- Reinforces the hinge end of a drone's carbon arm tube, from inside.
- Tube: 40 mm outside, 37 mm inside. Datum: its end face at the hinge, x into the tube.
- The tube sits in a hinge barrel that grips it from x = 0 to 28.
- Four countersunk M3 x 8 screws come in radially at x = 12, at 90° to each other, through barrel and tube. Their heads' tops lie at 22.2 mm radius.
- A braided bundle of leads, 15 mm across, passes through the middle and slides by 60 mm each time the arm folds.
- Bending at the screws reaches 71 N m; the tube's thin wall must not be crushed at the barrel's mouth.
- Some damp gets in.
- Yearly need: 12,000.

A 1.5 mm carbon wall can't hold a thread, and the barrel's edge would bear on it unsupported. The liner answers both: a ring of 6061-T6, turned from tube, tapped and anodised, and bonded in.

The outside is 36.8 mm, which leaves 0.1 mm all round for adhesive. At 30 mm long it reaches 2 mm past the barrel's mouth, so the wall is backed where the bending is sharpest.

The bore is 27 mm, for a wall of 4.9 mm. The screws' tips end at 22.2 - 8 = 14.2 mm radius, 0.7 mm short of the bore's 13.5 mm. They so use most of the wall for thread. An M3 x 8 screw may be 0.29 mm over length, and in a 28 mm bore its tip would stand 0.09 mm out, where the leads rub. In this one the longest screw ends 0.41 mm inside the wall. At the hinge end the bore flares by 2.5 mm, because the bundle is dragged over that edge at every fold.

The bundle slides over the bore's far edge too, at x = 30, and a square edge would chafe the leads, so it has a 1 mm radius. The far end also enters the tube first, so the outside has a 0.5 mm lead-in there as well as at the hinge end; a square corner would scrape the adhesive off the wall. The full outside diameter still reaches 1.5 mm past the barrel's mouth.

CAD program (FreeCAD, mm):

```python
"""Tube liner. Bonded into the tube's hinge end: it backs the wall, takes the barrel's screws and leads the cables in over its flare."""

import math

import FreeCAD as App
import Part
from FreeCAD import Vector

SPLIT = 25
TUBE_D, TUBE_WALL, TUBE_START, GLUE_LINE = 40, 1.5, SPLIT + 2, 0.1
LINER_BORE, LINER_LENGTH, LINER_FLARE, LINER_ROUND = 27, 30, 2.5, 1  # the longest screw's tip stays inside the bore's wall
TUBE_SCREW_X = 39
TUBE_SCREW_R = 22.2
LEAD_IN = 0.5


def wall_holes(shape, holes, depth):
    """Holes through a wall; each is a place on its face, the way it looks, and a diameter."""
    return shape.cut([Part.makeCylinder(d / 2, depth + 0.5, point + way * 0.5, way * -1) for point, way, d in holes])


AROUND = (Vector(0, 0, 1), Vector(0, 0, -1), Vector(0, 1, 0), Vector(0, -1, 0))
TUBE_SCREWS = [(Vector(TUBE_SCREW_X, 0, 0) + way * TUBE_SCREW_R, way) for way in AROUND]
LINER_D = TUBE_D - 2 * (TUBE_WALL + GLUE_LINE)

bore, r = LINER_BORE / 2, LINER_D / 2
sides = Part.makePolygon([
    Vector(LINER_LENGTH - LINER_ROUND, 0, bore),
    Vector(LINER_FLARE, 0, bore),
    Vector(0, 0, bore + LINER_FLARE),
    Vector(0, 0, r - LEAD_IN),
    Vector(LEAD_IN, 0, r),
    Vector(LINER_LENGTH - LEAD_IN, 0, r),
    Vector(LINER_LENGTH, 0, r - LEAD_IN),
    Vector(LINER_LENGTH, 0, bore + LINER_ROUND),
])
# the leads slide over the bore's far edge too
mid = LINER_ROUND * (1 - math.sqrt(0.5))
far_edge = Part.Arc(
    Vector(LINER_LENGTH, 0, bore + LINER_ROUND),
    Vector(LINER_LENGTH - mid, 0, bore + mid),
    Vector(LINER_LENGTH - LINER_ROUND, 0, bore),
).toShape()
profile = Part.Face(Part.Wire(sides.Edges + [far_edge]))
liner = profile.revolve(Vector(0, 0, 0), Vector(1, 0, 0), 360)
liner = wall_holes(liner, [(point - Vector(TUBE_START, 0, 0), way, 3) for point, way in TUBE_SCREWS], 10)

result = liner
Part.show(result)
```
